This disc turns with a motor's shaft and is clamped when the power fails, so that a hanging load stays up. Heights run from its fixed-plate side.

- Clamping: 284 N from springs, between two flat zinc-plated steel faces. At least 3 N m must hold.
- Hub: 16 straight-sided teeth, 24 mm at the root and 28 mm at the tip, 3 mm wide narrowing to 2.2. They reach from -0.6 to 3.4 mm and are chamfered at the upper end. The disc must slide freely on them, and is pushed on without being seen.
- Space between the steel faces: 8.22 mm, shared with a 3.8 mm armature. The play left over must be 0.12 mm.
- Six fixed spacers leave 44.6 mm clear across.
- Speeds to 3,000 rpm when released; the brake's body may reach 110 °C.
- 5,000 a year.

With 284 N given, torque depends on friction and radius, so the linings lie as far out as the spacers allow. The disc is 44 mm across, and raised rings from 37 mm outward do the rubbing at a mean radius of 20.2 mm. A phenolic friction compound with 0.35 on zinc gives 0.35 x 284 x 2 x 0.0202 = 4.0 N m; at 0.30 it is still 3.4.

The compound is hot pressed to shape, with 0.2 mm of stock on both linings. They are then faced to 4.3 mm, because thickness sets the play: 8.22 - 3.8 - 4.3 = 0.12 mm.

Inside the linings the web is 3.5 mm thick, so only the rings touch. The spline is broached with 0.04 mm of play, which lets the disc slide with little rocking. Its teeth are chamfered at both ends, so the disc can go on either way round. To find the hub blind it also needs a slow turn of the shaft while it is pushed: flats over 1 mm wide remain on the tooth ends of both, and in about half of all positions they meet. Half a tooth pitch, 11°, is enough to bring the chamfers into play.

CAD program (CadQuery, mm):

```python
"""Friction disc. Faced to its thickness.."""

import math
import cadquery as cq

DISC_D, DISC_T, LINING_IN_D, DISC_WEB_T, DISC_STOCK = 44, 4.3, 37, 3.5, 0.2
SPLINES, SPLINE_ROOT_D, SPLINE_TIP_D, SPLINE_ROOT_W, SPLINE_TIP_W, SPLINE_R = 16, 24, 28, 3, 2.2, 0.3
SPLINE_PLAY = 0.04
SPLINE_LEAD = 0.45


def polar(radius, degrees):
    return radius * math.cos(math.radians(degrees)), radius * math.sin(math.radians(degrees))


def spline_corners(play):
    """The straight-sided spline of brake hub and disc, grown by play."""
    root, tip = SPLINE_ROOT_D / 2 + play, SPLINE_TIP_D / 2 + play
    at_root, at_tip = (math.degrees(math.asin((w / 2 + play) / r)) for w, r in ((SPLINE_ROOT_W, root), (SPLINE_TIP_W, tip)))
    tooth = [(root, -at_root), (tip, -at_tip), (tip, at_tip), (root, at_root)]
    return [polar(r, 360 / SPLINES * k + a) for k in range(SPLINES) for r, a in tooth]


def spline_outline(z, play=0):
    outline = cq.Wire.makePolygon([cq.Vector(x, y, z) for x, y in spline_corners(play)], close=True)
    return outline.fillet2D(SPLINE_R, outline.Vertices())


def friction_disc_moulding(play=SPLINE_PLAY):
    """Raised linings at the rim, with stock on both faces, and a thinner web at the spline, whose teeth are chamfered at both ends."""
    rim, lining, step, s = DISC_D / 2, LINING_IN_D / 2, (DISC_T - DISC_WEB_T) / 2, DISC_STOCK
    mouth, lead = SPLINE_PLAY + SPLINE_LEAD, SPLINE_PLAY + SPLINE_LEAD - play
    disc = (
        cq.Workplane("XZ")
        .polyline([(0, step), (lining - step, step), (lining + s, -s), (rim - 0.1, -s), (rim, DISC_T / 2), (rim - 0.1, DISC_T + s),
                   (lining + s, DISC_T + s), (lining - step, DISC_T - step), (0, DISC_T - step)])
        .close()
        .revolve(360, (0, 0, 0), (0, 1, 0))
    )
    spline = cq.Solid.makeLoft(
        [spline_outline(step, mouth), spline_outline(step + lead, play), spline_outline(DISC_T - step - lead, play), spline_outline(DISC_T - step, mouth)],
        True,
    )
    return disc.cut(cq.Workplane(obj=spline))


result = friction_disc_moulding().intersect(cq.Workplane("XY").circle(DISC_D).extrude(DISC_T))
```
